A polyurethane squeegee, 250 mm long, 50 mm high and 9 mm thick, stands in an aluminium holder and is clamped from its open side by the piece we want from you.

Datum: the top edge of the squeegee, at its middle. The holder's flange backs the strip down to 25.4 mm below the datum. Its roof lies on the strip's top edge and reaches 5 mm out past the strip's open face, so your piece can't rise above the datum there. The flange has five M5 threads, 10 mm below the datum and 55 mm apart, the middle one at x = 0; the strip has 7 mm holes there. The strip must be free to bend below the flange.

In printing, drag of up to 250 N at the bottom edge pushes the strip against your piece. Operators take it off to change strips, and wash it with ink cleaner. We need 200 a year.

The strap has to press a soft strip evenly and hold it against the drag. I make it as long as the strip, 250 mm, and 25.4 mm high, so its lower edge is level with the flange and the strip bends from the same line on both sides. Its top edge just meets the holder's roof; the 5.5 mm holes leave it 0.25 mm to settle.

Drag of 250 N acts 50 mm below the top. Taking moments there, the strap's lower edge pushes back with 250 x 50 / 25.4 = 492 N, 15.4 mm below the screws. Across the section between the holes that gives about 9 N/mm² in a 4.76 mm plate. Stiffness matters more than strength: the strap must not bow between screws 55 mm apart.

Aluminium 6061 is light on the blade and stands the cleaner. The outline and five 5.5 mm holes are laser cut in one go. Tumbling takes off the sharp edges, which would cut the polyurethane and the operator's fingers.

The part in build123d (millimetres):

```python
"""Squeegee strap. It lies flat: y = 0 is its top edge, level with the datum, -y is down, and z = 0 is the face against the squeegee."""

from math import radians, tan
from build123d import *

X, Y, Z = Vector(1, 0, 0), Vector(0, 1, 0), Vector(0, 0, 1)
CUT = Mode.SUBTRACT
INCH = 25.4
PLATE_5 = 4.76
CLEAR = {3: 3.4, 4: 4.5, 5: 5.5, 6: 6.6, 8: 9, 10: 11, 12: 13.5, 16: 17}
BLADE_L, LONG_BLADE_L = 250, 620  # the short blade, which this strap clamps, and a long one
BLADE_TOP = -102
BLADE_SCREW_STEP = 55
BLADE_SCREW_Z = -112
HOLDER_LOW = BLADE_TOP - INCH
BLADE_SCREW_XS = {length: [(i - count // 2) * BLADE_SCREW_STEP for i in range(count)] for length, count in ((BLADE_L, 5), (LONG_BLADE_L, 11))}
FLOOD_LAND = 0.8


def spots(points, way=Z, frame=Location()):
    """A place at each point of the frame, with its z along way."""
    return [frame * Location(Plane(Vector(point), z_dir=way)) for point in points]


def across(width, middle=0):
    return middle - width / 2, middle + width / 2


def block(xs, ys, zs, mode=Mode.ADD):
    with Locations(tuple(sum(span) / 2 for span in (xs, ys, zs))):
        Box(*(abs(span[1] - span[0]) for span in (xs, ys, zs)), mode=mode)


def boss(d, points, way, length, mode=Mode.ADD):
    with Locations(*spots(points, way)):
        Cylinder(d / 2, length, align=(Align.CENTER, Align.CENTER, Align.MIN), mode=mode)


def drill(d, points, way, depth):
    boss(d, points, way, depth, CUT)


def outline(*corners):
    """A sketch through corners (u, v) or (u, v, radius)."""
    with BuildSketch(mode=Mode.PRIVATE) as sketch:
        Polygon(*(corner[:2] for corner in corners), align=None)
        for corner in corners:
            if len(corner) == 3:
                fillet(sketch.vertices().sort_by_distance((*corner[:2], 0))[0], corner[2])
    return sketch.sketch


def prism(sketch, axis, span, mode=Mode.ADD):
    """Extrudes a sketch over a span of an axis. The sketch shows y and z for "X", x and z for "Y", x and y for "Z"."""
    plane, way = {"X": (Plane.YZ, X), "Y": (Plane.XZ, Y), "Z": (Plane.XY, Z)}[axis]
    extrude(Pos(way * min(span)) * (plane * sketch), max(span) - min(span), dir=way, mode=mode)


length = BLADE_L
t = PLATE_5
height = BLADE_TOP - HOLDER_LOW
hole = CLEAR[5]
bevel = 0

with BuildPart() as strip:
    block(across(length), (-height, 0), (0, t))
    drill(hole, [(x, BLADE_SCREW_Z - BLADE_TOP) for x in BLADE_SCREW_XS[length]], Z, t)
    if bevel:
        prism(outline((-height, FLOOD_LAND), ((t - FLOOD_LAND) / tan(radians(bevel)) - height, t), (-height, t)), "X", across(length), CUT)

result = strip.part
```
